A servo housing, 32.5 x 17 mm at its lower rim, needs a cover that closes it against dust and keeps its circuit board from dropping; depths are in mm below that rim, and the cover may reach 9. The board, 28.4 x 14 with its corners cut off by 3, has its underside at 3.6 with parts about 2 high; it is held from above by the motor and by two ribs of the housing, which key into notches in its long edges, 1.1 wide and 1.05 deep, 7.75 from the centre toward the lead. The housing brings three lips 0.5 thick and 0.6 deep along the inner edge of both sides, 20 long, and of one end, 7 long, all centred, while at the other end a rubber lead grommet with a neck 5.6 wide and 3 high lies centred on the joint. Four 1.6 x 25 tapping screws at ±6.8 x ±14.55 from the centre, with heads 3 across and 1.3 high that must not stand out, pass up through the cover to threads that start 12.5 above the rim; 60,000 covers are made a year.

The board's parts set the depth. A 1 mm floor with its inner face 5.8 mm below the rim leaves 2.2 mm under the board, and the cover ends at 6.8 mm.

It is injection moulded in PA6-GF30 with 1.1 mm walls and 0.5° of draft. Four ledges rise to 0.05 mm below the board, so it cannot drop yet is not bent when the screws are tightened.

The screw heads lie in open corner notches 1.3 mm deep, flush with the floor. Over each notch stands a solid corner post, which takes the clamping force; a collar 0.9 mm thick joins its foot to the floor. From that seat a 25 mm screw gets 7 mm into the upper threads.

Grooves with 0.1 mm of play receive the three lips, so along them the joint has no straight path for dust. The grommet's notch is 1.3 mm deep, less than half the neck, so closing the case squeezes the rubber. The gate sits in a dimple 0.2 mm deep in the middle of the floor, which keeps its mark below the outer face.

The model, in FreeCAD:

```python
"""Bottom cover, as it sits on the housing: z = 0 is the outer face of its floor, the rim is at LOW_SEAM_Z, and the lead leaves at +Y."""

import math
import FreeCAD as App
import Part
from FreeCAD import Vector

CASE_L, CASE_W, CASE_R = 32.5, 17, 1
WALL, FLOOR_T = 1.1, 1
DRAFT = 0.5
LOW_SEAM_Z = 6.8
SEAM_BREAK, BASE_R = 0.1, 0.4
LEAD_IN = 0.3
MOULD_PLAY = 0.1
RIB_T = 0.9
ROOM_R = 0.35
SCREW_X, SCREW_Y, POST_R = 6.8, 14.55, 1.7
NOTCH_R, SEAT_Z = 1.6, 1.3
COLLAR_R, COLLAR_Z = 2.5, 2.2
TONGUE_T, TONGUE_H, SIDE_TONGUE_L, END_TONGUE_L = 0.5, 0.6, 20, 7
GATE_DIMPLE_D, GATE_DIMPLE_H, GATE_D = 2.6, 0.2, 1.1
OUTPUT_Y = CASE_L / 2 - 8.5
MOTOR_L = 14
MOTOR_FACE_Z = 18
SCREW_CLEAR = 1.75
BOARD_T = 0.8
BOARD_Z = MOTOR_FACE_Z - MOTOR_L
LEDGE_YS, LEDGE_X, LEDGE_GAP = (-5, OUTPUT_Y), 5.6, 0.05  # these ledges keep the board up against the motor and the housing's ribs
NECK_W = 5.6
NECK_H = 3
GROMMET_SQUEEZE = 0.4  # the cover and the housing press a quarter out of the rubber over the lead, which relieves its joints
LEAN = math.tan(math.radians(DRAFT))
CORNERS = [(sx * SCREW_X, sy * SCREW_Y) for sx in (-1, 1) for sy in (-1, 1)]
GROMMET_Y = CASE_L / 2 - WALL / 2


def rounded_wire(corners, z):
    """A closed outline at height z, from square corners given as (x, y, radius)."""
    points = [Vector(x, y, z) for x, y, r in corners]
    arcs = []
    for i, (x, y, r) in enumerate(corners):
        p = points[i]
        back = (points[i - 1] - p).normalize()
        ahead = (points[(i + 1) % len(points)] - p).normalize()
        middle = p + (back + ahead) * (r * (1 - math.sqrt(0.5)))
        arcs.append((p + back * r, middle, p + ahead * r))
    edges = []
    for i, (start, middle, end) in enumerate(arcs):
        edges.append(Part.Arc(start, middle, end).toShape())
        edges.append(Part.LineSegment(end, arcs[(i + 1) % len(arcs)][0]).toShape())
    return Part.Wire(edges)


def rounded_rectangle(x, y, width, length, radius, z=0.0):
    """A rounded rectangle centred on (x, y)."""
    w, l = width / 2, length / 2
    return rounded_wire([(x + w, y + l, radius), (x - w, y + l, radius),
                         (x - w, y - l, radius), (x + w, y - l, radius)], z)


def centred_box(width, length, height, x, y, z):
    """A box centred on (x, y) that stands on z."""
    return Part.makeBox(width, length, height, Vector(x - width / 2, y - length / 2, z))


def outline(z, inset=0.0):
    return rounded_rectangle(0, 0, CASE_W - 2 * inset, CASE_L - 2 * inset, CASE_R - inset, z)


def corner_pads(radius, height):
    """A pad round each case screw that runs out into the case's corner."""
    pads = []
    for x, y in CORNERS:
        plan = rounded_rectangle(x + math.copysign(radius, x), y + math.copysign(radius, y),
                                 4 * radius, 4 * radius, radius)
        pads.append(Part.Face(plan).extrude(Vector(0, 0, height)))
    return pads


def room(z, inset=0.0):
    """The inside of the case at height z, between the four screw posts."""
    half_w, half_l = CASE_W / 2 - WALL - inset, CASE_L / 2 - WALL - inset
    post_r = POST_R + inset
    post_x, post_y = SCREW_X - post_r, SCREW_Y - post_r
    corners = []
    for sx, sy in ((1, 1), (-1, 1), (-1, -1), (1, -1)):
        post = [(sx * half_w, sy * post_y, ROOM_R - inset),
                (sx * post_x, sy * post_y, post_r),
                (sx * post_x, sy * half_l, ROOM_R - inset)]
        corners += post if sx * sy > 0 else post[::-1]
    return rounded_wire(corners, z)


def room_core(z, to_z):
    """The room from its open end at z, drafted toward to_z."""
    return Part.makeLoft([room(to_z, abs(to_z - z) * LEAN), room(z)], True, True)


def tongues(play=0.0):
    """The lips by which the housing laps into the bottom cover."""
    height = TONGUE_H + play
    z = LOW_SEAM_Z - height
    side_x = (CASE_W - 2 * WALL + TONGUE_T) / 2
    lips = [centred_box(TONGUE_T + 2 * play, SIDE_TONGUE_L + 2 * play, height, side * side_x, 0, z)
            for side in (-1, 1)]
    lips.append(centred_box(END_TONGUE_L + 2 * play, TONGUE_T + 2 * play, height,
                            0, -CASE_L / 2 + WALL - TONGUE_T / 2, z))
    return lips


def grommet_notch():
    height = NECK_H - GROMMET_SQUEEZE
    return centred_box(NECK_W, 2 * WALL, height, 0, GROMMET_Y, LOW_SEAM_Z - height / 2)


def socket(d, depth, mouth=LEAD_IN):
    """A cored hole with its lead-in, from z = 0 upward; a deep one is drafted."""
    end = d / 2 - (depth * LEAN if depth > 3 else 0)
    lead_in = Part.makeCone(d / 2 + mouth, d / 2, mouth)
    return lead_in.fuse(Part.makeCone(d / 2, end, depth - mouth, Vector(0, 0, mouth)))


hollow = room_core(LOW_SEAM_Z, FLOOR_T)
# Collars over the screw notches, and ledges under the board
hollow = hollow.cut(corner_pads(COLLAR_R, COLLAR_Z))
hollow = hollow.cut([centred_box(2 * WALL, RIB_T, BOARD_Z - BOARD_T - LEDGE_GAP - FLOOR_T,
                                 side * (LEDGE_X + WALL), y, FLOOR_T)
                     for side in (-1, 1) for y in LEDGE_YS])

cover = Part.makeLoft([outline(0, LOW_SEAM_Z * LEAN), outline(LOW_SEAM_Z)], True, True)
cover = cover.makeFillet(BASE_R, [e for e in cover.Edges if e.BoundBox.ZMax < 0.01])
cover = cover.makeChamfer(SEAM_BREAK, [e for e in cover.Edges if e.BoundBox.ZMin > LOW_SEAM_Z - 0.01])
cover = cover.cut(hollow)
rim = [e for e in cover.Edges
       if e.BoundBox.ZMin > LOW_SEAM_Z - 0.01
       and abs(e.CenterOfMass.x) < (CASE_W - WALL) / 2
       and abs(e.CenterOfMass.y) < (CASE_L - WALL) / 2]
cover = cover.makeChamfer(LEAD_IN, rim)
# The gate's dimple, with its pip
cover = cover.cut(Part.makeCylinder(GATE_DIMPLE_D / 2, GATE_DIMPLE_H))
cover = cover.fuse(Part.makeCylinder(GATE_D / 2, GATE_DIMPLE_H / 2, Vector(0, 0, GATE_DIMPLE_H / 2))).removeSplitter()
cover = cover.cut(tongues(MOULD_PLAY))
cover = cover.cut(grommet_notch())
cover = cover.cut(corner_pads(NOTCH_R, SEAT_Z))
screw_hole = socket(SCREW_CLEAR + MOULD_PLAY, LOW_SEAM_Z - SEAT_Z, SEAM_BREAK)
cover = cover.cut([screw_hole.translated(Vector(x, y, SEAT_Z)) for x, y in CORNERS])

result = cover.removeSplitter()
Part.show(result)
```
